- Seals the lid of a motor's terminal box against coolant splash, to IP54.
- Datum: centre of the box floor's underside, x along, z up.
- Box: 68 x 70 mm outside, with 9 mm corners. Round its mouth runs a rim 3.5 mm wide, which bows out to x = ±43.9 at the middle of both ends.
- Seen from the side the rim has two knees of about 8 mm radius: it is level at the low end, rises at 23° from x = -30 to 29, and is level again. Its top is at z = 8.3 at the low end and 33.3 at the high end.
- Two M3 screws at x = ±39, y = 0 are all that holds the lid. Box and lid are 0.8 mm sheet. Where their walls turn out into the rim, the faces towards the gasket have a 2.4 mm radius.
- The screws draw the lid down to 1 mm above the rim.
- It is opened for wiring and must seal again.
- 12,000 a year.

Only two small screws press a thin lid onto a rim nearly 300 mm round. Solid rubber would need more force than that and would bow the sheet between the screws. Closed-cell sponge rubber seals at a light squeeze and lets no water through. It must be nitrile or neoprene sponge, as EPDM swells in the oil of the coolant.

It is 1.5 mm thick when free. The lid is drawn down to 1 mm, so it is squeezed by a third, which takes up the unevenness of drawn sheet and still lets it spring back after opening. Nothing solid stops the lid there, and an M3 screw turned tight would crush the sponge round it. Nor may the screw be left slack, as its toothed washer must bite through the paint to earth the lid, and the sponge alone presses too lightly for that. So a steel ring 1 mm thick, 3.2 mm inside and 5 mm outside, must go round each screw between rim and lid, and the screws are turned tight on it.

The outline follows the rim and its bows, and the inside follows the box's outer wall, which makes it 3.5 mm wide along the sides. Not all of that seals, as box and lid both curve away towards the opening: the outer 1.9 mm gets the full squeeze, which fades to nothing 1.1 mm further in. About 3 mm touches, enough for splashes. The holes are drawn 3.1 mm, close round the M3 screws, with over 3 mm of sponge on either side. For the steel rings they must become 5 mm, which still leaves over 2 mm on either side. It is cut flat with a steel-rule die. The model shows it laid on the rim, where the slope is 64 mm long over 59 mm of plan. So the die is 5 mm longer in x than the model's plan, all of it between the knees, and its holes are 83 mm apart. The sponge is soft enough to follow both knees of the rim when it is laid on, so it needs no moulded shape.

The model, in OpenSCAD:

```openscad
// Lid gasket.

$fn = 192;

SHEET = 0.8;
BOX_L = 68;
BOX_W = 70;
BOX_CORNER = 9;
SPLIT_LOW = [-30, 7.5];
SPLIT_HIGH = [29, 32.5];
RIM_W = 3.5;
RIM_BOW = 7;
LID_H = 42.2;
LID_GASKET_T = 1.5;
LID_SCREW_X = 39;
GASKET_HOLE = 3.1;
LID_SCREWS = [[-LID_SCREW_X, 0, SPLIT_LOW[1]], [LID_SCREW_X, 0, SPLIT_HIGH[1]]];

function xy(p) = [p[0], p[1]];
function unit(v) = v / norm(v);

// Arc of radius r in corner p, tangent to the edges along unit vectors a and b.
function corner_arc(p, a, b, r) =
    let (
        half = acos(a * b) / 2,
        centre = p + unit(a + b) * r / sin(half),
        start = p + a * r / tan(half) - centre,
        from = atan2(start[1], start[0]),
        sweep = -sign(cross(a, b)) * (180 - 2 * half),
        steps = max(2, ceil(abs(sweep) * $fn / 360))
    )
    [for (i = [0 : steps]) centre + r * [cos(from + sweep * i / steps), sin(from + sweep * i / steps)]];

// Polygon of [x, y] for sharp corners and [x, y, radius] for round ones.
module rounded(outline) {
    n = len(outline);
    polygon([
        for (i = [0 : n - 1])
            let (
                p = xy(outline[i]),
                a = unit(xy(outline[(i + n - 1) % n]) - p),
                b = unit(xy(outline[(i + 1) % n]) - p)
            )
            each len(outline[i]) == 3 ? corner_arc(p, a, b, outline[i][2]) : [p]
    ]);
}

SPLIT_SLOPE = atan((SPLIT_HIGH[1] - SPLIT_LOW[1]) / (SPLIT_HIGH[0] - SPLIT_LOW[0]));
KNEE_R = 8;

// All that lies under the slanted joint of box and lid; lift counts from the underside of the box's rim.
module under_split(lift) {
    shift = [-lift * tan(SPLIT_SLOPE / 2), lift];
    low = SPLIT_LOW + shift;
    high = SPLIT_HIGH + shift;
    far = 1.5 * BOX_L;
    rotate([90, 0, 0])
        linear_extrude(height = 2 * far, center = true)
            rounded([
                [-far, -10],
                [far, -10],
                [far, high[1]],
                [high[0], high[1], KNEE_R + lift],
                [low[0], low[1], KNEE_R - lift],
                [-far, low[1]]
            ]);
}

module rim_outline() {
    x = BOX_L / 2 + RIM_W;
    y = BOX_W / 2 + RIM_W;
    r = BOX_CORNER + RIM_W;
    rounded([
        [x, -y, r], [x + RIM_BOW, 0, 40], [x, y, r],
        [-x, y, r], [-x - RIM_BOW, 0, 40], [-x, -y, r]
    ]);
}

module gasket() {
    difference() {
        intersection() {
            linear_extrude(height = LID_H)
                difference() {
                    rim_outline();
                    offset(r = BOX_CORNER)
                        square([BOX_L - 2 * BOX_CORNER, BOX_W - 2 * BOX_CORNER], center = true);
                }
            under_split(SHEET + LID_GASKET_T);
        }
        under_split(SHEET);
        for (p = LID_SCREWS)
            translate(p)
                cylinder(h = 2 * LID_H, r = GASKET_HOLE / 2, center = true);
    }
}

gasket();
```
